- Seals a plastic cap on the aluminium barrel of a robot joint against dust and splashes, IP54.
- The barrel is 150 mm outside and 142 mm inside, cut off at 17 deg to the square, so its rim is an oval.
- A lip 1 mm wide and 0.8 mm high runs round the rim's inner edge.
- Screwed posts hold the cap's edge 1.35 mm above the rim.
- The cap comes off for service, and the seal must stay on the barrel meanwhile.
- No load but its own squeeze.
- 600 a year.

The gap is fixed at 1.35 mm by the posts, so the seal has to be soft enough to fill it without lifting a plastic cap. Closed-cell foam does that and takes up no water. A solid rubber ring would push harder and bow the cap between its screws.

The sheet is 2 mm thick and is squeezed by 0.65 mm, about a third.

The outline is an oval of four arcs that follows the slanted rim. Its inner edge clears the lip by 0.1 mm, so the lip places it, and its outer edge stays 0.1 mm inside the barrel's side. That leaves a strip 2.8 to 2.9 mm wide. An adhesive underside keeps it on the barrel when the cap is lifted.

It is flat, so it is simply cut from sheet.

CAD program (build123d, mm):

```python
"""Large gasket."""

import math
from dataclasses import dataclass
from build123d import *

PILOT_PLAY = 0.02
BORED_WALL = 4
SLIDE_T = 1.5
BAND_T = 1.5
BAND_PROUD = 0.3
BAND_LIP = 1
BAND_BEAD_W = 1.5
FLANGE_GROOVE_W = 1.5
BRIM_CORD = 1.5
BEARING_W = 7
SEAL_W = 4
LIP = 1.5
CARRIER_LIP = 1.2
WASHER_T = 0.5
PRESSURE_T = 1
KEY_DEEP = 0.75
STAR_T = 2
WAVE_RISE = 0.9
PRELOAD_H = 0.7
MAGNET_H = 6
COIL_INSET = 3
COIL_ROOM = 1.5
BOARD_T = 1.6
LINE_PITCH = 0.08
DISC_T = 0.5
ENCODER_WALL = 2
ENCODER_BRIM_T = 1
ENCODER_LEDGE = 0.8
OPTICAL_H = 1
OPTICAL_GAP = 1
MAGNETIC_H = 2.7
MAGNETIC_GAP = 0.8
HEAT_SCREWS = [(0, -5), (0, 5)]
GASKET_T = 2
RIM_LIP_W = 1
SOLENOID_SCREWS = [(6.8, -8), (6.8, 8)]
SOLENOID_AT = 118
BRAKE_SOCKET_AT = 163
MOTOR_SOCKET_AT = -115
RISER_AT = -165
RUN_WAY = {"centre": -38, "port": 135}
RUN_SOCKETS = {"power": ("XT30", 8.5), "signal": ("ZE4", 15.5)}


@dataclass
class SnapRing:
    """The section of a ring without lugs, DIN 9925 for shafts and DIN 9926 for bores, and its groove."""
    t: float; width: float; deep: float

    def __post_init__(s):
        s.groove = s.t + 0.1
        s.length = s.groove + 3 * s.deep  # with the shoulder behind the groove


HEAVY_RING = SnapRing(1.5, 2.3, 0.4)


@dataclass(eq=False)
class Size:
    """One joint size. Z runs along the axis from the output face to the cap, +X out of the side port."""
    name: str
    r: float; neck_r: float; port_z: float; port_x: float  # barrel and side port
    crown_z: float; cap_round: float; slant: float; well_d: float  # cap
    spigot_r: float; spigot_wall: float; spigot_h: float; skirt_h: float; dowel_d: float  # coupling
    ring_m: int; ring_n: int; ring_z: float  # its ring of screws
    gear: int; gear_d: int; pitch_r: float; spline_r: float; race_r: float  # strain wave gear
    web_z: float; spline_z: float; race_z: float; brim_z: float; seat_z: float
    gear_m: int; out_r: float; out_n: int; out_len: int; fix_r: float; fix_n: int; fix_len: int
    hub_d: int; hub_seal_d: int; flange_o_ring: int; brim_o_ring: int  # its seals
    axle_d: int; axle_bore: int; bearing: int; bearing_d: int; seal_d: int; nose_ring: SnapRing  # axle
    tube_d: int; tube_wall: float; tube_end_d: float; tube_bearing: str; tube_bearing_d: float; lines: int  # cable tube and encoder disc
    stator_d: int; stator_bore: int; core_z: float; core_h: int; coil_h: float  # motor
    pocket_z: float; pot_z: float; carrier_z: float
    post_r: float; post_angles: tuple; board_post: int; cap_post: int; brake_r: float; riser_r: float; socket_r: float
    wave_n: int; wave_t: float; wave_travel: float; wave_force: int  # the brake's nested wave washers
    preload_free: float  # free height of the front bearing's wave washer
    plug: str; rated: int; peak: int; speed: int; motor_nm: tuple; amps: tuple; lead_d: float; gear_g: tuple; motor_g: int

    def __post_init__(s):
        s.floor_z, s.mouth_z = s.spigot_h + 0.3, s.skirt_h + 0.6
        s.band_z = s.mouth_z + BAND_LIP + BAND_BEAD_W
        s.rebate_r = s.r + BAND_PROUD - BAND_T
        s.skirt_r = s.rebate_r - SLIDE_T
        s.gear_r, s.bored_r = s.gear_d / 2, s.r - BORED_WALL
        s.web_r = s.gear_r - 0.6
        s.web_fillet = round(s.skirt_r - s.web_r - 0.4, 1)
        s.groove_r, s.recess_r = (s.flange_o_ring + FLANGE_GROOVE_W) / 2, s.brim_o_ring / 2 + BRIM_CORD
        s.neck_bore_r = s.spigot_r - s.spigot_wall
        s.dowel_r = s.spigot_r - s.spigot_wall / 2
        s.pilot_r = s.pitch_r + 0.7
        s.nose_d, s.middle_d = s.axle_d - 2, s.axle_d + 3
        s.nose_flats, s.nose_r = s.nose_d - 1, s.nose_d / 2 + 0.005  # k5
        s.cam_z, s.cam_top = s.web_z + 2, s.spline_z + 1
        s.nose_z = s.cam_z - s.nose_ring.length
        s.hub_seal_z, s.tube_seat_z = s.web_z + 1, s.nose_z - 0.5
        s.bearing_z = s.seat_z + 1
        s.preload_z = s.bearing_z - PRELOAD_H
        s.seal_z = s.preload_z - SEAL_W
        s.boss_z, s.boss_top = s.seal_z - LIP, s.bearing_z + BEARING_W
        s.bulkhead_z, s.bulkhead_top = s.seat_z + 2, s.seat_z + 6
        s.coil_room_bore, s.coil_room_d = s.stator_bore + 2 * (COIL_INSET - COIL_ROOM), s.stator_d - 2 * (COIL_INSET - COIL_ROOM)
        s.rear_z = s.carrier_z - CARRIER_LIP - BEARING_W
        s.pilot_z, s.carrier_low = s.pot_z - 1.5, s.rear_z - HEAVY_RING.length
        s.clutch_z = s.carrier_z + 0.5
        s.key_z, s.key_flats = s.clutch_z - 0.3, s.axle_d - 2 * KEY_DEEP
        s.star_z = s.clutch_z + PRESSURE_T + WASHER_T
        s.wave_z = s.star_z + STAR_T + WASHER_T + PRESSURE_T
        s.lock_z = s.wave_z + s.wave_n * s.wave_t + WAVE_RISE
        s.thread_z, s.journal_r = s.lock_z - 1, s.axle_d / 2 + 0.005  # k5
        s.board_z, s.board_r = s.carrier_z + s.board_post, s.r - 5
        s.board_top = s.board_z + BOARD_T
        s.optical_r = s.lines * LINE_PITCH / math.tau
        s.disc_z, s.disc_r = s.board_z - OPTICAL_H - OPTICAL_GAP - DISC_T, math.ceil(s.optical_r + 1)
        s.encoder_z, s.encoder_r, s.encoder_seat_r = s.disc_z - ENCODER_BRIM_T, s.nose_d / 2 + ENCODER_WALL, (s.nose_d - PILOT_PLAY) / 2
        s.thread_top, s.axle_top = s.encoder_z - 0.2, s.board_z + 0.8
        s.tube_bearing_z, s.magnet_z = s.axle_top + ENCODER_LEDGE, s.board_top + MAGNETIC_H + MAGNETIC_GAP
        s.tube_top, s.tube_bore = s.magnet_z + MAGNET_H, s.tube_d - 2 * s.tube_wall
        s.magnetic_r, s.magnet_r = s.encoder_r + 3.75, s.encoder_r + 5
        s.boss_under = s.board_top + s.cap_post
        s.rim_z = s.port_z + s.neck_r + 1.5 - s.r * math.tan(math.radians(s.slant))
        s.drop_x = s.r - 8
        s.fix_deep = s.fix_len - (s.seat_z - s.race_z)
        s.posts = [polar(s.post_r, a) for a in s.post_angles]
        s.ring_angles = spaced(s.ring_n, 0.5)
        s.out_holes = [polar(s.out_r, a) for a in spaced(s.out_n, 0.5)]
        s.fix_holes = [polar(s.fix_r, a) for a in spaced(s.fix_n, 0.5)]
        s.riser, s.lead_hole = polar(s.riser_r, RISER_AT), round(3 * s.lead_d + 0.5)
        s.solenoid = Rot(0, 0, SOLENOID_AT) * Pos(s.brake_r, 0, s.carrier_z)
        s.solenoid_holes = [tuple((s.solenoid * Pos(*p)).position)[:2] for p in SOLENOID_SCREWS]
        s.cooled, s.bridge = s.amps[0] > 10, Rot(0, 0, MOTOR_SOCKET_AT) * Pos(s.socket_r, 0, s.carrier_z)
        s.heat_holes = [tuple((s.bridge * Pos(*p)).position)[:2] for p in HEAT_SCREWS if s.cooled]
        anchor_r = max(s.magnet_r + 3, s.disc_r + 2)
        s.anchors = {run: Pos(x, 0, s.board_top) * Rot(0, 0, RUN_WAY[run]) * Pos(along, 0) for run, x, along in (("centre", 0, anchor_r), ("port", s.drop_x, 12))}
        s.sockets = {f"{run} {lead}": (kind, anchor * Pos(along, 0) * Rot(0, 0, 90)) for run, anchor in s.anchors.items() for lead, (kind, along) in RUN_SOCKETS.items()}
        for name, kind, angle, r in (("motor", s.plug, MOTOR_SOCKET_AT, s.socket_r), ("brake", "PH", BRAKE_SOCKET_AT, s.brake_r + 6)):
            s.sockets[name] = kind, Rot(0, 0, angle) * Pos(r, 0, s.board_top) * Rot(0, 0, 90)


def polar(r, angle):
    return r * math.cos(math.radians(angle)), r * math.sin(math.radians(angle))


def spaced(count, start=0.0):
    return [360 * (k + start) / count for k in range(count)]


LARGE = Size("Large", r=75, neck_r=74, port_z=89.3, port_x=86, crown_z=173, cap_round=10, slant=17, well_d=10,
             spigot_r=66, spigot_wall=7, spigot_h=9, skirt_h=10.3, dowel_d=4, ring_m=4, ring_n=14, ring_z=5.2,
             gear=32, gear_d=142, pitch_r=40.5, spline_r=56, race_r=57, web_z=16, spline_z=30, race_z=32, brim_z=54, seat_z=58,
             gear_m=5, out_r=50, out_n=16, out_len=30, fix_r=66, fix_n=12, fix_len=35,
             hub_d=35, hub_seal_d=42, flange_o_ring=83, brim_o_ring=118,
             axle_d=30, axle_bore=22, bearing=6806, bearing_d=42, seal_d=37, nose_ring=HEAVY_RING,
             tube_d=18, tube_wall=1.5, tube_end_d=17, tube_bearing="6703", tube_bearing_d=23, lines=1920,
             stator_d=100, stator_bore=62, core_z=72, core_h=28, coil_h=6, pocket_z=74, pot_z=108, carrier_z=113,
             post_r=65.5, post_angles=(30, 90, 150, 210, 270, 330), board_post=18, cap_post=30, brake_r=33, riser_r=41.5, socket_r=46,
             wave_n=4, wave_t=0.5, wave_travel=2, wave_force=145, preload_free=2.5,
             plug="MR60", rated=260, peak=370, speed=120, motor_nm=(3.5, 4.9), amps=(18.5, 26), lead_d=2.8, gear_g=(240, 470, 390, 890, 850), motor_g=1270)


def oval(across, slant):
    """Four arcs that follow a round barrel's slanted cut."""
    a, b = across / math.cos(math.radians(slant)), across
    small = (a * a + b * b - (a - b) * math.hypot(a, b)) / (2 * a)
    large = (a * a + b * b + (a - b) * math.hypot(a, b)) / (2 * b)
    x, y = polar(small, math.degrees(math.atan2(large - b, a - small)))
    x += a - small
    with BuildSketch() as sketch:
        with BuildLine():
            for side in (1, -1):
                ThreePointArc((side * x, -y), (side * a, 0), (side * x, y))
                ThreePointArc((x, side * y), (0, side * b), (-x, side * y))
        make_face()
    return sketch.sketch


s = LARGE

with BuildPart() as part:
    extrude(oval(s.r - 0.1, s.slant) - oval(s.bored_r + RIM_LIP_W + 0.1, s.slant), amount=GASKET_T, dir=(0, 0, 1))

result = part.part
```
